This plate closes the underside of a drone's nose box and ties two arms to the frame. From the frame's middle, x runs aft and y right, in mm.

- Rails (y ±140 to ±165): M5 at x −208, −176, −125, y ±158.5. Leg sockets bear beneath, x −166 to −134.
- Cross members: M4 at (−152.5, ±46) and (−362.5, ±46); M5 at (−152.5, ±124).
- Arm sockets, 50 wide, 52° off the centre line: 9.97 spigots, 1.8 high with 0.5 chamfer, at (−290.4, ±186.4) and 21 further inboard; M4 bolts 6 outboard and 25 inboard of the first, 21.4 either side. Their heads begin 15 outboard of the first spigot and reach 4 below the plate's top face. Each pulls outward with 3 kN.
- Sealed housing, x −350 to −220, y ±110, corners rounded to 8.5: pegs 2.5 at (−222.5, 0) and (−347.5, 0); M3 at x −332 and −260, y ±22.
- Aerials 6.35 at (−326, ±142); cable entry 20 at (−294, −88).

Between the rails, keep clear aft of −140. Spray; 200 a year.

The arms settle this plate. Each pulls with 3 kN on two spigots that bear over 1.3 mm of height, so 3,000 / (2 x 10 x 1.3) gives about 115 MPa at the holes. I use 2 mm 7075-T6, which carries that with a wide margin, and anodise it against the spray.

The outline and plain holes are cut by laser. The four spigot holes are reamed to 10 mm in a jig, because the spigots must share the load with very little play; the bolts only clamp, in 4.5 and 5.5 mm clearance holes.

The plate widens to about 430 mm at the arm sockets. Along each rail a tab runs aft to x −117, which covers the full length of the leg socket's seat and the last M5 bolt, while the space between the tabs stays open. A 40 x 190 mm window between the sealed housing and the rear cross member takes out about 40 g where nothing bears. Outer corners are rounded to 5 mm.

The model, in CadQuery:

```python
"""Nose floor."""

import math
import cadquery as cq

SIDES = (-1, 1)  # left, right
CLEAR = {3: 3.4, 4: 4.5, 5: 5.5}  # ISO 273 medium


def sin(degrees):
    return math.sin(math.radians(degrees))


def cos(degrees):
    return math.cos(math.radians(degrees))


BOX_W = 25
RAIL_Y = 152.5
RAIL_IN, RAIL_OUT = RAIL_Y - BOX_W / 2, RAIL_Y + BOX_W / 2
PLATE_T = 2
BOLT_OUT = 6  # the rails' bolts stand outboard of the cables that run inside the rails
MEMBER_BOLT_Y = 46
CORNER_BOLT_Y = 124
WAY = -1
MOTOR = (-637, 630)
HEADING = 128
BAY_X = -152.5
END_X = -362.5
TAB_X = -117
WAIST_X = -214
RAIL_BOLTS = (-208, -176, -125)
BOARD_X = -296
PLATE_END_W = 124
PLATE_R = 5
FLOOR_WINDOW_X, FLOOR_WINDOW = -194, (40, 190)  # lightens the nose
ARM_L = 460
SPIGOT_X = (-103, -124)
SPIGOT_D = 10
SOCKET_HEAD = 88
SOCKET_BOLTS = (-97, -128)
SOCKET_BOLT_Y = 21.4
AERIAL_AT = (-326, 142)
AERIAL_HOLE = 6.5
BAY_FROM = -73
BAY_TO = 51
BAY_WALL = 1.5
BAY_PEG = (2.5, 2.7)
RIM_W = 4
BOARD_SCREW = (36, 22)
FLOOR_ENTRY_AT = (-2, 88)
FLOOR_ENTRY_D = 20


def beside_arm(x, y, side=1):
    """The plan position of a point given from the fold of the arm; y counts aft."""
    along, aside = x - ARM_L, y * WAY
    return (MOTOR[0] + along * cos(HEADING) - aside * sin(HEADING),
            side * (MOTOR[1] + along * sin(HEADING) + aside * cos(HEADING)))


def socket_bolts():
    return [beside_arm(x, s * SOCKET_BOLT_Y, side) for side in SIDES for x in SOCKET_BOLTS for s in SIDES]


def spigot_holes():
    return [beside_arm(x, 0, side) for side in SIDES for x in SPIGOT_X]


def rail_bolts():
    """Through the rails, and through the rear cross member close beside them."""
    return [(x, s * y) for s in SIDES for x, y in [*[(x, RAIL_Y + BOLT_OUT) for x in RAIL_BOLTS], (BAY_X, CORNER_BOLT_Y)]]


def member_bolts(x):
    return [(x, s * MEMBER_BOLT_Y) for s in SIDES]


def four(half):
    return [(a * half[0], b * half[1]) for a in SIDES for b in SIDES]


def in_bay(points):
    return [(BOARD_X + WAY * x, WAY * y) for x, y in points]


AERIALS = [(AERIAL_AT[0], s * AERIAL_AT[1]) for s in SIDES]
BAY_PEGS = [(BAY_FROM + BAY_WALL - RIM_W / 2, 0), (BAY_TO - BAY_WALL + RIM_W / 2, 0)]


def floor_holes():
    return [(CLEAR[3], in_bay(four(BOARD_SCREW))), (BAY_PEG[1], in_bay(BAY_PEGS))]


extra = [*floor_holes(), (AERIAL_HOLE, AERIALS), (FLOOR_ENTRY_D, in_bay([FLOOR_ENTRY_AT]))]

inner, outer, edge = BAY_X - WAY * BOX_W / 2, END_X + WAY * BOX_W / 2, -SOCKET_HEAD - 1
reach = SOCKET_BOLT_Y + 7.5
half = [(inner, RAIL_IN), (TAB_X, RAIL_IN), (TAB_X, RAIL_OUT), (WAIST_X, RAIL_OUT),
        beside_arm(edge, reach), beside_arm(edge, -reach), (outer - WAY * 32, RAIL_IN - 22), (outer, PLATE_END_W / 2)]
outline = [*half, *[(x, -y) for x, y in half[::-1]]]

window = (
    cq.Workplane("XY")
    .center(FLOOR_WINDOW_X, 0)
    .rect(*FLOOR_WINDOW)
    .extrude(PLATE_T)
    .edges("|Z")
    .fillet(2 * PLATE_R)
)
plate = cq.Workplane("XY").polyline(outline).close().extrude(PLATE_T).edges("|Z").fillet(PLATE_R).cut(window)

holes = [(CLEAR[4], socket_bolts() + member_bolts(BAY_X) + member_bolts(END_X)), (CLEAR[5], rail_bolts()), *extra,
         (SPIGOT_D, spigot_holes())]
for d, points in holes:
    plate = plate.cut(cq.Workplane("XY").pushPoints(points).circle(d / 2).extrude(PLATE_T))

result = plate
```
